Needed: 200,000 a year of a holder that keeps a washable felt filter on top of a round air tower inside a vacuum's dust bin. The owner takes it off by hand to wash the felt.

Datum: tower axis, z = 0 at the tower's top.

- Tower: 56 mm outside diameter, with a rounded bead 56.5 mm across at z -1.4.
- Air opening in the tower's top: 50.8 mm across. Keep it clear.
- Felt disc: 56.8 mm across, 1 mm thick, lying on the top. Its edge must not leak dust.
- Nearest bin wall: 37 mm from the axis. Bin lid: z 9.3.
- Air flows down through the felt, which holds it on its seat.
- Dusty, and washed in warm water.

The felt's edge is the seal, so the ring has to squeeze it evenly. Its flange sits 0.8 mm above the tower and pinches the 1 mm felt by a fifth. It stops at 25.4 mm radius, so it covers none of the air opening.

A skirt reaches 4 mm down outside the tower. Inside it, three pips, each 6 mm wide, snap below the bead. Three short pips need less force than a continuous undercut, and their sloped faces let them ride off again. A 10 mm wide tab at the foot of the skirt gives a fingertip hold. It reaches 36.5 mm from the axis, so it clears the bin wall whichever way the ring is turned.

PP stands washing and repeated snapping. It is injection moulded with a straight pull: windows in the flange above the pips let the cavity reach their upper faces.

CAD program (CadQuery, mm):

```python
"""Filter ring. Three pips snap under the tower's bead, and the flange pinches the filter's edge; a tab lifts it off"""

import cadquery as cq

WALL = 1.4
THIN = 1.2
DRAFT = 1  # degrees
LEAD_IN = 0.3
TOWER_R = 28
FILTER_R = 25.4
FILTER_T = 1
BEAD, BEAD_DROP, RING_PIPS, RING_PIP_W = 0.25, 1.4, 3, 6  # the tower's bead, below its top


def revolved(corners, angle=360):
    """A round piece from half of its section, through corners (r, z)."""
    return cq.Workplane("XZ").polyline(corners).close().revolve(angle, (0, 0, 0), (0, 1, 0))


def sector(corners, width, z0, z1):
    """A short length of a ring's section, astride +x, whose ends lean in from z0 down to z1."""
    piece = revolved(corners, 60).rotate((0, 0, 0), (0, 0, 1), -30)
    down = cq.Plane(origin=(TOWER_R, 0, z0), xDir=(1, 0, 0), normal=(0, 0, -1))
    return piece.intersect(cq.Workplane(down).rect(TOWER_R, width).extrude(z0 - z1, taper=DRAFT))


r, pinch, hem = TOWER_R + BEAD + 0.25, FILTER_T - 0.2, -4
pip = ((r + 0.2, 0.1 - BEAD_DROP), (r, 0.08 - BEAD_DROP), (TOWER_R - 0.03, -BEAD_DROP - 0.55), (TOWER_R - 0.01, -BEAD_DROP - 1.1), (r, hem + LEAD_IN), (r + 0.2, hem + LEAD_IN))
window = ((TOWER_R - 0.5, pinch), (r, pinch), (r, pinch + THIN), (TOWER_R - 0.55, pinch + THIN))

ring = revolved(((r + LEAD_IN, hem), (r + WALL, hem), (r + THIN, pinch + THIN), (FILTER_R, pinch + THIN), (FILTER_R, pinch), (r, pinch), (r + 0.06, hem + LEAD_IN)))
ring = ring.faces(">Z").edges(cq.selectors.RadiusNthSelector(-1)).fillet(0.6)

tab = (
    cq.Workplane("XY", origin=(r + 4.3, 0, hem))
    .placeSketch(cq.Sketch().rect(7.4, 10).vertices().fillet(2))
    .extrude(WALL, taper=DRAFT)
)
ring = ring.union(tab)

snap = sector(pip, RING_PIP_W, 0, hem)
opening = sector(window, RING_PIP_W + 0.2, pinch + THIN, hem)
for i in range(RING_PIPS):
    angle = 60 + i * 360 / RING_PIPS
    ring = ring.union(snap.rotate((0, 0, 0), (0, 0, 1), angle))
    ring = ring.cut(opening.rotate((0, 0, 0), (0, 0, 1), angle))

result = ring
```
